Design the main strut of a quadcopter arm, which carries the motor. From the motor axis, its root screw (M3) lies 113 mm away, clamped between a deck and a brace that are 8 mm apart and continue inward past the screw. The motor fixes with four M3 screws on a 16 or 19 mm circle, the nearest 27.9° from the strut's line, and needs a 7 mm shaft relief. A second strut, 6.5 mm wide and also 8 mm deep, meets this one at the motor at 34.2° and must end flush with it; a 2 × 5 mm dowel 14 mm from the axis on that strut's line locates the two. Of the motor's 20 N lift, this strut takes 11.3 N. A TPU foot, pushed on from below, guards the motor end and grips the pad by its outline: a fork of two lobes that point away from the struts, 45° either side of their midline, with tips 30.1 mm from the motor axis. The arm must work either way up. Yearly need: 6,000.

Bending at the root governs. I rout the strut from 8 mm phenolic laminate with an 8.5 mm bar. The root swells to 10 mm round its 3.2 mm hole, leaving 6.8 mm of material. There the stress is 11.3 × 113 / (6.8 × 8² / 6) = 18 MPa. A tail narrowing to 7 mm runs 15 mm past the screw, so deck and brace grip a longer piece.

The second strut needs room at the motor without weakening this one. I sink a recess to half depth, 4 mm, beside the bar, so the bar keeps its full section up to the pad. The recess floor is held to ±0.025 mm from the top face to keep the two struts flush. The dowel is pressed into a blind 1.95 mm hole, 2.6 mm deep, with a lead-in.

Four short radial slots serve both motor circles. The pad ends in a two-lobed fork with a slot in each lobe. All through holes are plain, so the strut works either way up.

The model, in CadQuery:

```python
"""Diagonal strut."""

from math import atan2, cos, degrees, hypot, radians, sin, tan
import cadquery as cq

m3_clear = 3.2
lead_in = 0.4
arm_t = 8
motor_x, motor_y = 92, 127
root_x, root_y = 28.5, 33.5  # the diagonals' root screws
diagonal_w, cross_w, root_r = 8.5, 6.5, 5
root_tail, root_tail_w = 15, 7  # the diagonal's end between deck and brace
diagonal_l = hypot(motor_x - root_x, motor_y - root_y)
spread = degrees(atan2(motor_x - root_x, motor_y - root_y))  # between the two struts of an arm
motor_circles, shaft_relief_d = (16, 19), 7
lobe_l, lobe_r, lobe_taper, lobe_angle = 27.2, 2.9, 12, 45
lobe_slot_at, lobe_slot_l, lobe_slot_w = 17, 6.5, 3
bolt_r = motor_circles[1] / 2
ear_r = bolt_r * sin(radians(lobe_angle + spread / 2)) - diagonal_w / 2
crotch_r = 1.5
crotch = cq.Vector(-(diagonal_w / 2 + cross_w / 2 / cos(radians(spread))) / tan(radians(spread)), -diagonal_w / 2)
lap_l = 18
lap_t = arm_t / 2
lap_reach, lap_r = 3.7, 3.2  # the lap's inner corner lies so far beside the motor axis
dowel_at = 14
dowel_d = 2
dowel_deep = 2.6
dowel_tight = 1.95
SIDES = (-1, 1)
CORNERS = [(i, j) for i in SIDES for j in SIDES]


def polar(r, angle):
    return cq.Vector(r * cos(radians(angle)), r * sin(radians(angle)))


def blend(sketch, places, r):
    """Rounds the corners of the sketch that lie nearest to these places."""
    for place in places:
        nearest = cq.selectors.NearestToPointSelector(place.toTuple())
        sketch = sketch.reset().vertices(nearest).fillet(r)
    return sketch.reset()


def knuckle_profile():
    """The motor pad with its fork, the diagonal along -x and a stub of the cross strut."""
    apex = lobe_l + lobe_r / sin(radians(lobe_taper))
    half = apex * tan(radians(lobe_taper))
    lobe = [(0, -half), (apex, 0), (0, half), (0, -half)]
    lobe_angles = [spread / 2 + side * lobe_angle for side in SIDES]

    knuckle = cq.Sketch()
    for angle in lobe_angles:
        knuckle = knuckle.polygon(lobe, angle=angle)
    # the ears round the inner motor screws
    knuckle = knuckle.push([polar(bolt_r, angle + 180) for angle in lobe_angles]).circle(ear_r).reset().clean()
    knuckle = blend(knuckle, [polar(apex, angle) for angle in lobe_angles], lobe_r)
    knuckle = blend(knuckle, [polar(half, spread / 2 + angle) for angle in (0, -110, 110)], 2.5)

    knuckle = (
        knuckle.circle(motor_circles[0] / 2 - 1)
        .push([(-diagonal_l / 2, 0)])
        .rect(diagonal_l, diagonal_w)
        .reset()
        .push([polar(lap_l / 2, 180 + spread)])
        .rect(lap_l, cross_w, spread)
        .reset()
        .clean()
    )
    return blend(
        knuckle,
        [
            crotch,
            cq.Vector(-bolt_r - ear_r, diagonal_w / 2),
            polar(bolt_r + ear_r, 180 + spread) + polar(cross_w / 2, 270 + spread),
        ],
        crotch_r,
    )


def make_lap():
    """The cross strut's side of the seam, which runs from the crotch along the diagonal's flank and round the ear."""
    ear = polar(bolt_r, 180 + lobe_angle + spread / 2)
    x0, x1, y0 = -lap_l - ear_r, ear.x + ear_r, ear.y - 2 * ear_r
    return (
        cq.Workplane("XY", origin=(0, 0, lap_t))
        .polyline([(x0, crotch.y - crotch_r), (x0, y0), (x1, y0), (x1, -lap_reach)])
        .close()
        .extrude(arm_t)
        .edges("|Z")
        .edges(">Y")
        .fillet(lap_r)
    )


dowel_place = polar(dowel_at, 180 + spread)


def make_diagonal_strut():
    """Carries the motor pad, with the lap on top. The motor axis is z, and the fibres run along x."""
    tail = [
        (-diagonal_l, diagonal_w / 2),
        (-diagonal_l - root_tail, root_tail_w / 2),
        (-diagonal_l - root_tail, -root_tail_w / 2),
        (-diagonal_l, -diagonal_w / 2),
        (-diagonal_l, diagonal_w / 2),
    ]
    outline = (
        knuckle_profile()
        .polygon(tail)
        .push([(-diagonal_l, 0)])
        .circle(root_r)
        .reset()
        .clean()
        .vertices("<X")
        .fillet(2.5)
        .reset()
    )
    outline = blend(
        outline, [cq.Vector(-diagonal_l + i * root_r / 2, j * diagonal_w / 2) for i, j in CORNERS], 3
    )

    fork = cq.Workplane("XY").transformed(rotate=(0, 0, spread / 2 + lobe_angle))
    motor_slots = (
        fork.polarArray(sum(motor_circles) / 4, 0, 360, 4)
        .slot2D(bolt_r - motor_circles[0] / 2 + m3_clear, m3_clear)
        .extrude(arm_t)
    )
    lobe_slots = (
        fork.polarArray(lobe_slot_at, 0, -2 * lobe_angle, 2)
        .slot2D(lobe_slot_l, lobe_slot_w)
        .extrude(arm_t)
    )

    return (
        cq.Workplane("XY")
        .placeSketch(outline)
        .extrude(arm_t)
        .cut(make_lap())
        .cut(cq.Workplane("XY").circle(shaft_relief_d / 2).extrude(arm_t))
        .cut(motor_slots)
        .cut(lobe_slots)
        .copyWorkplane(cq.Workplane("XY", origin=(0, 0, lap_t)))
        .pushPoints([(dowel_place.x, dowel_place.y)])
        .cskHole(dowel_tight, dowel_d + 2 * lead_in, 90, dowel_deep)
        .copyWorkplane(cq.Workplane("XY", origin=(0, 0, arm_t)))
        .pushPoints([(-diagonal_l, 0)])
        .hole(m3_clear)
    )


result = make_diagonal_strut()
```
